Ties three things together on one half of a wheeled dolly: a cross member, a square tube and a hydraulic ram.

- Datum: floor level under the dolly's centre line; x runs along the cross member.
- Cross member's underside: z = 120 mm.
- Square tube, 40 mm, runs across the plane of this part, centred at x = 132, z = 100.
- Ram, parallel to the tube at x = 140, z = 46: 48 mm thread, held by a 60 mm round nut against a shoulder. It pulls up to 3 kN when the dolly closes under a car's tyre.
- A roller hanger's face stands at x = 100.
- A castor swivels about x = 280. Its wheel sweeps an 84 mm radius at z = 50, less higher up.
- 8 a year; workshop floors, some rain.

All three members cross one plane, so a single flat plate can join them. I laser-cut it from 6 mm S355 and weld it to the cross member, the tube and the roller hanger.

A slot 40.5 mm wide, open at the top, takes the tube, whose upper face then lies flush under the cross member. Below it is a 48.5 mm hole for the ram. The plate runs from x = 100 to 176 and down to z = 13, which gives the 60 mm nut a full face and keeps 13 mm off the floor.

The ram pulls 34 mm below the tube and bends the plate: 3 kN x 34 mm on a section 97 x 6 mm, just under the tube, gives about 175 MPa. Toward the castor the edge slopes from (176, 56) out to (228, 114), staying clear of the wheel's sweep while lengthening the weld under the cross member.

The model, in CadQuery:

```python
"""Spine gusset."""

import cadquery as cq

CASTOR_H = 120
PLATE_T = 6
ROLLER_X = (-185, 100)
SPINE = 40
SPINE_X = 132
RAM_D = 48
RAM_AT = (140, 46)


def about(size, middle=0):
    return middle - size / 2, middle + size / 2


Z_SPINE = CASTOR_H - SPINE / 2


def dolly_gusset(tube, hole):
    left, (x0, x1), seat, low = ROLLER_X[1], about(tube + 0.5, SPINE_X), Z_SPINE - tube / 2, RAM_AT[1] - RAM_D / 2 - 9
    corners = [(left, CASTOR_H), (left, low), (176, low), (176, 56), (228, CASTOR_H - 6), (228, CASTOR_H), (x1, CASTOR_H), (x1, seat), (x0, seat), (x0, CASTOR_H)]
    return (
        cq.Workplane("XZ")
        .polyline(corners).close()
        .moveTo(*RAM_AT).circle(hole / 2)
        .extrude(PLATE_T / 2, both=True)
        .faces("<Z").edges("|Y").fillet(25)
    )


gusset = dolly_gusset(SPINE, RAM_D + 0.5)

result = gusset
```
